A hollow robot forearm is rolled by a gear on its rear end. The same gear has to clamp the forearm's bearings. Positions are from a shoulder on the shaft.

- Behind the shoulder: a ground journal, 83.03 across and 17 long. In the shoulder: eight M5 threads on a 92 circle, with a 5 mm dowel midway between two.
- Ahead of it: a 100 mm seat. The inner ring of the rear bearing begins 14 ahead and must be pressed forward.
- Pinion: 51 teeth, module 1.25, 20°, 95.625 from the axis. Its driving half lies from 17 to 4 behind, and a sprung half that takes out play from 4 behind to 3 ahead.
- Reduction 2:1. Torque 31 N m rated, 90 peak. The sprung half's springs load the driving half with 17 N m more, measured at this gear.
- Room: 138 across, but 126 from 6 ahead and 119 from 11, and a wall 26 behind.
- Runs in grease. 600 a year.

Twice 51 teeth makes 102, with a tip circle of 130 inside the 138 room. At the peak the driving half carries 90 N m and the springs' 17, so its tooth force is 107 / 0.06375 = 1.7 kN on the 12 mm that it covers, roughly 250 MPa at the root. Hobbed 42CrMo4 with induction-hardened teeth carries that. Each tooth is cut 0.05 thin, because the sprung half closes the play anyway and a tight spot would not.

The clamping rests on one gap. The hub, 108 across with 3.5 mm walls, reaches the bearing 14 ahead of the shoulder, while the web stops 0.3 short of the shoulder. The screws therefore pull on the bearings and not on the shoulder.

The bore is ground to 83.00, for 0.03 of press on the journal, which keeps the teeth running true. A dowel hole beside the eight screw holes fixes the angle and backs up the friction.

The model, in CadQuery:

```python
"""Axis 4 wheel. Pressed on the shaft and dowelled; its hub clamps the inner rings of both bearings.

z = 0 is its rear face, 16 behind the shaft's shoulder, and z points forward. In the constants that shoulder lies at x = 176.
"""

import math
import cadquery as cq

SLIDE = 0.03  # a ground or bonded shaft is this much under its bore
CLEAR = {5: 5.5}


def polar(r, angle):
    return r * math.cos(math.radians(angle)), r * math.sin(math.radians(angle))


BACKLASH = 0.05
WHEEL_4 = (1.25, 102)  # module, teeth
CASE_FRONT = 216
FRONT_BEARING = (100, 125, 13, CASE_FRONT - 13)  # bore, outside, width, x
REAR_BEARING = (*FRONT_BEARING[:3], FRONT_BEARING[3] - FRONT_BEARING[2])  # the two stand back to back, and are preloaded when their inner rings are clamped
WHEEL_4_X, WHEEL_4_PILOT, WHEEL_4_SEAT, WHEEL_4_GAP = (160, 179), 83, 176, 0.3  # its web stands off the shaft's shoulder, so that its screws clamp the bearings
WHEEL_BOLTS = (92, 8, 5)  # pitch circle, count, size
WHEEL_DOWEL = polar(46, 22.5)
WHEEL_DOWEL_D = 5


def gear_outline(module, teeth):
    """Involute teeth of 20 degrees, the first on +x."""
    radius = module * teeth / 2
    base, root, tip = radius * math.cos(math.radians(20)), radius - 1.25 * module, radius + module

    def involute(r):
        a = math.acos(min(base / r, 1))
        return math.tan(a) - a

    def half(r):
        return math.degrees((math.pi * module - 2 * BACKLASH) / (4 * radius) + involute(radius) - involute(r))

    radii, step = [root + (tip - root) * k / 4 for k in range(5)], 360 / teeth
    outline = cq.Workplane("XY").moveTo(*polar(root, half(root) - step))
    for k in range(teeth):
        up = [polar(r, k * step - half(r)) for r in radii]
        down = [polar(r, k * step + half(r)) for r in reversed(radii)]
        outline = (
            outline.lineTo(*up[0])
            .spline(up[1:], includeCurrent=True)
            .lineTo(*down[0])
            .spline(down[1:], includeCurrent=True)
        )
    return outline.close()


WHEEL_4_HUB, WHEEL_4_WEB = (108, REAR_BEARING[3] - WHEEL_4_X[0]), WHEEL_4_SEAT - WHEEL_4_GAP - WHEEL_4_X[0]

(hub, long), recess = WHEEL_4_HUB, FRONT_BEARING[0] + 1
pcd, count, size = WHEEL_BOLTS

bore = (
    cq.Workplane("XZ")
    .polyline(
        [
            (0, 0),
            (WHEEL_4_PILOT / 2, 0),
            (WHEEL_4_PILOT / 2, WHEEL_4_WEB - 0.5),
            (WHEEL_4_PILOT / 2 + 0.5, WHEEL_4_WEB),
            (recess / 2, WHEEL_4_WEB),
            (recess / 2, long),
            (0, long),
        ]
    )
    .close()
    .revolve(360, (0, 0, 0), (0, 1, 0))
)
bolt_holes = cq.Workplane("XY").polarArray(pcd / 2, 0, 360, count).circle(CLEAR[size] / 2).extrude(WHEEL_4_WEB)
dowel_hole = cq.Workplane("XY").pushPoints([WHEEL_DOWEL]).circle((WHEEL_DOWEL_D + SLIDE) / 2).extrude(WHEEL_4_WEB)

wheel = (
    gear_outline(*WHEEL_4)
    .extrude(WHEEL_4_X[1] - WHEEL_4_X[0])
    .union(cq.Workplane("XY").circle(hub / 2).extrude(long))
    .cut(bore)
    .cut(bolt_holes)
    .cut(dowel_hole)
)

result = wheel
```
